- Where it sits: in the top face (datum) of an aluminium lever-valve block, round a sliding 6 mm brass stem.
- Job: keeps a 6 x 1.8 mm O-ring in place and guides the stem. It must come out for a new ring.
- Ring pocket: a 9 mm bore whose floor lies 11.8 mm below the datum. The ring needs 2.4 mm of length there.
- The block can be opened out to 10 mm round the stem, to 7.5 mm deep; below that only the 9 mm bore continues.
- Neighbours on the top face: an identical stem 20 mm away and a step 15 mm away. A lever comes down to 12 mm above the face.
- Pressure under the ring: 7 bar. The stem moves 3.6 mm by thumb.
- Touched and wiped daily. 40 a year.

A ring groove inside a 6 mm bore is hard to cut and hard to inspect. With a screwed gland, the pocket is an open bore and the gland forms its upper wall.

The shank is 6 mm long: 1.5 mm of relief under the head, then 4.5 mm of M10 x 1 thread. Below it an 8.8 mm nose reaches 3.4 mm further into the 9 mm bore. It ends 9.4 mm below the face and leaves the ring its 2.4 mm. The head stops on the block, so tightening can't crush the ring. Air pushes the ring against it with 0.7 x 35 = 25 N, which is nothing for this thread.

The bore is 6.1 mm and gives the stem 0.1 mm of play, enough to slide freely under a thumb. The head is 13 mm wide and 2 mm high, with two flats 11 mm apart for a thin spanner, and it clears its twin by 7 mm. A relief under the head lets it seat flat. It is turned from stainless 304, which stands wiping, and only the flats are milled.

The model, in FreeCAD:

```python
"""Spool gland."""

import FreeCAD as App
import Part
from FreeCAD import Vector

BODY_Z = (-28, 17)
SPOOL_BORE = 6.1
STEM_RING_Z = (5.2, 7.6)
GLAND_THREAD, GLAND_L, GLAND_HEAD, GLAND_FLATS = (10, 1), 6, (13, 2), 11
GLAND_NOSE = BODY_Z[1] - GLAND_L - STEM_RING_Z[1]


def block(x0, x1, y0, y1, z0, z1):
    corner = Vector(min(x0, x1), min(y0, y1), min(z0, z1))
    return Part.makeBox(abs(x1 - x0), abs(y1 - y0), abs(z1 - z0), corner)


def turned(profile):
    """A body of revolution about z from (radius, z) corners."""
    points = [Vector(0, r, z) for r, z in profile]
    face = Part.Face(Part.makePolygon(points + points[:1]))
    return face.revolve(Vector(0, 0, 0), Vector(0, 0, 1), 360)


def headed_plug(thread, length, head, height, flats, bore, nose):
    """A screwed plug with a relief under its head and two spanner flats."""
    r, root, relief = thread[0] / 2, thread[0] / 2 - 0.7, 1.5 * thread[1]
    plug = turned([(bore / 2, -length - nose), (r - 0.6, -length - nose), (r - 0.6, -length),
                   (r, 0.6 - length), (r, -relief), (root, -relief), (root, 0),
                   (head / 2, 0), (head / 2, height), (bore / 2, height)])
    for way in (-1, 1):
        plug = plug.cut(block(-head, head, way * flats / 2, way * head, 0, height))
    return plug.removeSplitter()


result = headed_plug(GLAND_THREAD, GLAND_L, *GLAND_HEAD, GLAND_FLATS, SPOOL_BORE, GLAND_NOSE)
Part.show(result)
```
